The outer shell of a robotic mower floats on posts, and this foot ties a rear post to the lid. Zero is the lid's face on the post's axis. The post's stem is 9.4 mm thick and ends in a catch, 21.6 mm across, from 2 to 4 mm up. It must be free to slide 5 mm fore and aft and to rise 4 mm, where other parts stop it, but may have only 0.25 mm of play to each side. A coil spring of 26 mm outside diameter and 1.6 mm wire stands round the stem, with its lower end at 10.5 mm. The lid has bosses for 2.9 mm screws 23 mm ahead and behind. A sideways blow can reach 50 N, outdoors, in dust and rain; 40,000 a year.

The stem rubs in the foot at every bump, so I mould it in acetal, which slides well without grease and doesn't swell in rain.

A cage 32 mm wide inside covers the catch. With the stem 5 mm off centre the catch still clears its wall by about 0.1 mm. The ceiling is at 8.5 mm, 0.5 mm more than the lift needs, so the foot doesn't carry the mower.

The stem passes a 19.4 mm hole, just wide enough for the 5 mm each way. Two cheeks, 2 mm thick and 4 mm high, cross this hole 9.9 mm apart and guide the stem. A 50 N blow in the middle of a cheek, held at both ends over 16.7 mm, gives about 39 MPa, which acetal bears.

A 22.5 mm spigot centres the spring. The flange is 2.5 mm thick and has two 3.2 mm screw holes.

The model, in build123d:

```python
"""Rear post foot."""

import math
from build123d import *

SIDES = (-1, 1)  # left, right
CUT = Mode.SUBTRACT
DRAFT = 1.0
FLOAT, SHELL_LIFT, POST_PLAY = 5, 4, 0.25  # the shell's travel in a bump and when either end is lifted, and its play in the rear guides
POST_SPRING_D, POST_WIRE, POST_SPRING_L, SPIGOT_H = 26, 1.6, 18, 4.5
POST_FLANGE, POST_EARS, CAGE_D, CAGE_H = 2.5, 23, 32, 10.5
STEM_D = 9.4
CATCH_Z = 2
CATCH_T = 2
MID = (2.3, 3.2, 6)
POST_SEAT = CAGE_H + POST_SPRING_L
SPIGOT_R = POST_SPRING_D / 2 - POST_WIRE - 0.15


def lean(height, angle=DRAFT):
    return abs(height) * math.tan(math.radians(angle))


def peg(x, y, z0, z1, d, draft=DRAFT):
    """A round boss or hole, d across at z0, that narrows toward z1 (or widens, with a negative draft)."""
    at = Plane((x, y, z0), x_dir=(1, 0, 0), z_dir=(0, 0, z1 - z0))
    return Solid.make_cone(d / 2, d / 2 - lean(z1 - z0, draft), abs(z1 - z0), at) if draft else Solid.make_cylinder(d / 2, abs(z1 - z0), at)


def block(x0, x1, y0, y1, z0, z1):
    return Solid.make_box(abs(x1 - x0), abs(y1 - y0), abs(z1 - z0), Plane((min(x0, x1), min(y0, y1), min(z0, z1))))


def outline(corners, out=0.0, at=Plane.XY):
    """A face from corners (x, y) or (x, y, radius), grown by out on all sides."""
    points, edges, ends = [Vector(*c[:2]) for c in corners], [], []
    turn = math.copysign(1, sum(a.cross(b).Z for a, b in zip(points, points[1:] + points[:1])))
    for k, p in enumerate(points):
        a, b = (p - points[k - 1]).normalized(), (points[(k + 1) % len(points)] - p).normalized()
        mitre = Vector(a.Y + b.Y, -a.X - b.X) * (turn / (1 + a.dot(b)))
        convex = math.copysign(1, a.cross(b).Z * turn)
        r = max(corners[k][2] + out * convex, 0.3) if corners[k][2:] and corners[k][2] else 0
        p, back = p + mitre * out, r * math.tan(math.acos(max(-1, min(1, a.dot(b)))) / 2)
        ends.append((p - a * back, p - (mitre - mitre.normalized()) * r * convex, p + b * back, r))
    for (start, middle, end, r), following in zip(ends, ends[1:] + ends[:1]):
        edges += ([Edge.make_three_point_arc(start, middle, end)] if r else []) + [Edge.make_line(end, following[0])]
    return at * Face(Wire(edges))


def oblong(x, y, length, width, r=0):
    return [(x + a * length / 2, y + b * width / 2, r) for a, b in ((-1, -1), (1, -1), (1, 1), (-1, 1))]


def polar(r, angle, x=0, y=0):
    return x + r * math.cos(math.radians(angle)), y + r * math.sin(math.radians(angle))


def around(count, r, start=0, x=0, y=0):
    return [polar(r, start + 360 * k / count, x, y) for k in range(count)]


guided = True

ceiling = CATCH_Z + CATCH_T + SHELL_LIFT + 0.5
with BuildPart() as foot:
    extrude(outline(oblong(0, 0, 2 * POST_EARS + 9, CAGE_D + 8, 18)), POST_FLANGE)
    add([peg(0, 0, 1, CAGE_H, CAGE_D + 4.8), peg(0, 0, CAGE_H, CAGE_H + SPIGOT_H, 2 * SPIGOT_R)])
    chamfer(foot.edges().sort_by(Axis.Z)[-1], 0.5)
    add(peg(0, 0, 0, ceiling, CAGE_D), mode=CUT)
    Hole(STEM_D / 2 + FLOAT)
    with Locations(*around(2, POST_EARS)):
        Hole(MID[1] / 2)
    if guided:
        add([block(-CAGE_D / 2, CAGE_D / 2, s * (STEM_D / 2 + POST_PLAY), s * (STEM_D / 2 + POST_PLAY + 2), ceiling, CAGE_H + 2) & peg(0, 0, 0, POST_SEAT, STEM_D + 2 * FLOAT + 1, 0) for s in SIDES])

result = foot.part
```
